The collar is the core of a folding grappling hook's head, and 3,000 are needed a year. Heights run from the foot of its four 304 sheet brackets, positive toward the crown. The brackets' flat backs, 21 mm high, lie 8 mm from the axis, midway between the claws, and are fixed for good. Four claws, 5 mm thick and 90° apart, rest their heels on it at height 17, between 4.9 and 8.5 mm from the axis; one heel can press with 5.3 kN. In folding, the claws come within 9.2 mm of the axis. A 10 mm shaft with an M8 × 1.25 stud screws through it, bringing up to 65 N·m of bending. The shaft's shoulder sits at -1.25 when locked and must stop at 5. With the claws folded, a flat cap tightens on the collar at 22. Water and grit get in.

The brackets are 304 and stay on for good, so I weld them and make the collar in 304 too. It is turned from bar, drilled and milled. At 17.5 mm across it clears the folding claws.

Bending is the main load from the shaft. A 10.1 mm guide takes it over about 22 mm of shank when locked, so the thread sees little of it. The guide's flat floor at height 5 stops the shoulder. Above it, 10 mm of M8 thread ends at 15, which is 2 mm below the heels' seats, so that they cannot pinch it. It is tapped after welding, which could distort it.

The neck has four flats, 16 mm across, for the brackets. Four notches 5.8 mm wide clear the sides of the heels, and their floors are the seats. Each bears 5.3 kN on 18 mm², or 290 MPa. That is close to what 304 takes in bearing, so a pull test must confirm it.

The part in CadQuery (millimetres):

```python
"""Collar."""

from math import radians, tan
import cadquery as cq

THREAD = 8
DRILL_POINT = 140
EDGE = 0.5  # chamfer on turned edges
GUIDE_D = 10.1  # bore that bears on the shank and keeps most bending off the stud
COLLAR_D, SLEEVE_L, MOUTH_D = 17.5, 26, 12.5
MOUTH_L = 2  # shallow, so that the guide is long and the shank tilts little in it
NECK_AF, NECK_H = 16, 22  # four flats, on which the brackets' backs lie over their whole height
NOTCH, SEAT_H = 5.8, 17  # the heels lie on the floors of four notches, clear of their sides
SEAT_BORE, THREAD_H = 8.4, 15  # the thread ends below the heels' seats, which cannot pinch it
STOP_H = 5  # flat floor of the guide: the shaft's shoulder meets it and ends the release


def drill_point(d, angle=DRILL_POINT):
    """Height of the cone that a drill leaves."""
    return d / 2 / tan(radians(angle / 2))


sleeve = (
    cq.Workplane("XY")
    .circle(COLLAR_D / 2)
    .extrude(-SLEEVE_L)
    .faces("<Z")
    .edges()
    .chamfer(EDGE)
)
flats = (
    cq.Workplane("XY")
    .box(NECK_AF, NECK_AF, NECK_H, centered=(True, True, False))
    .rotate((0, 0, 0), (0, 0, 1), 45)
)
neck = cq.Workplane("XY").circle(COLLAR_D / 2).extrude(NECK_H).intersect(flats)
collar = sleeve.union(neck)

notch = (
    cq.Workplane("XY", origin=(0, 0, SEAT_H))
    .rect(2 * COLLAR_D, NOTCH)
    .extrude(NECK_H - SEAT_H)
)
collar = collar.cut(notch).cut(notch.rotate((0, 0, 0), (0, 0, 1), 90))

thread = cq.Workplane("XY").circle(THREAD / 2).extrude(NECK_H)
seat_bore = (
    cq.Workplane("XZ")
    .polyline(
        [
            (0, THREAD_H - drill_point(SEAT_BORE)),
            (SEAT_BORE / 2, THREAD_H),
            (SEAT_BORE / 2, NECK_H),
            (0, NECK_H),
        ]
    )
    .close()
    .revolve(360, (0, 0, 0), (0, 1, 0))
)
guide = (
    cq.Workplane("XY", origin=(0, 0, -SLEEVE_L))
    .circle(GUIDE_D / 2)
    .extrude(SLEEVE_L + STOP_H)
)
mouth = (
    cq.Workplane("XZ")
    .polyline(
        [
            (0, -SLEEVE_L),
            (MOUTH_D / 2, -SLEEVE_L),
            (MOUTH_D / 2, MOUTH_L - SLEEVE_L),
            (0, MOUTH_L - SLEEVE_L + drill_point(MOUTH_D)),
        ]
    )
    .close()
    .revolve(360, (0, 0, 0), (0, 1, 0))
)

result = collar.cut(thread).cut(seat_bore).cut(guide).cut(mouth)
```
